The plastic outer skin of a delivery robot's cargo box has to be held to the metal frame inside it, with no fixings showing outside. One part should serve four places. The datum is the frame's side plane, which is parallel to the skin.

- The skin's inner face is 28.5 mm from the datum.
- At two places a post lies in the datum plane, with a 6.6 mm hole through it sideways. A 2.5 mm strip bonded inside the skin, behind a seam, ends 11 mm to the rear of that hole's middle.
- At the other two a bulkhead stands square to the skin, with a 6.6 mm hole 14 mm out from the datum.
- Skin, rear panel and door weigh about 3 kg: 90 N in a 3 g landing. One fixing may have to take it all.
- The skin comes off for service, so the joint to the frame must stand repeated use.
- -10 to 40 C, damp.
- 160 a year.

With no fixings outside, the part has to be bonded to the skin and screwed from the frame's side. Metal threads stand repeated use, so it is aluminium: 40 x 20 flat bar, sawn 28.5 mm long to fill the gap exactly.

The 40 x 20 face is bonded to the skin. Even if one block takes all 90 N, the bond sees 90/800 = 0.11 MPa of shear. The frame holds the block up to 28.5 mm from the bond. If the bond had to take all of that moment, 90 x 28.5 = 2565 N mm, its upper or lower edge would also see 2565/(40 x 20²/6) = 0.96 MPa of pull. A methacrylate adhesive bears several times that.

Two M5 threads let the same block serve both kinds of place. One enters the face on the frame's side, for a post. The other enters an end, 14 mm from that face, for the bulkhead. The first is set 10 mm off the middle, away from that end, which points forward. So the block reaches only 10 mm to the rear of a post's hole and clears the strip on the skin by 1 mm; with the thread in the middle it would overlap the strip by 9 mm. The two drillings do not meet either way. Both have 10 mm of thread. The frame's 6.6 mm holes leave an M5 screw 0.8 mm of play each way, which takes up small errors in bonding.

CAD program (build123d, mm):

```python
"""Skin block. Bonded inside the shell; a screw goes into its side at a post, or into its end at the bulkhead."""

from build123d import *

BOX_WALL = 2.5
BAR = 20
BOX_HALF = 217
FLOOR_HALF = 186
SKIN_BLOCK, SKIN_BLOCK_HOLES, SKIN_THREAD = (BOX_HALF - BOX_WALL - FLOOR_HALF, 40, BAR), (14, -10), 10
PITCH = {3: 0.5, 4: 0.7, 5: 0.8, 6: 1, 8: 1.25}
TAP_DRILL = {3: 2.5, 4: 3.3, 5: 4.2, 6: 5, 8: 6.8}
RIGHT = (1, 0, 0)
AFT = (0, -1, 0)
CUT = Mode.SUBTRACT


def facing(at, way, x_dir=None):
    """The place of a piece whose z axis points that way."""
    return Plane(at, x_dir=x_dir, z_dir=way).location


def boss(d, at, way, length, mode=Mode.ADD):
    with Locations(facing(at, way)):
        Cylinder(d / 2, length, align=(Align.CENTER, Align.CENTER, Align.MIN), mode=mode)


def hole(d, at, way, depth):
    boss(d, at, way, depth, CUT)


def tapped(size, at, way, depth):
    """A blind thread, drilled three pitches deeper."""
    hole(size, at, way, depth)
    hole(TAP_DRILL[size], at, way, depth + 3 * PITCH[size])


with BuildPart() as fixing:
    Box(*SKIN_BLOCK, align=(Align.MIN, Align.CENTER, Align.CENTER))
    tapped(5, (0, SKIN_BLOCK_HOLES[1], 0), RIGHT, SKIN_THREAD)
    tapped(5, (SKIN_BLOCK_HOLES[0], SKIN_BLOCK[1] / 2, 0), AFT, SKIN_THREAD)

result = fixing.part
```
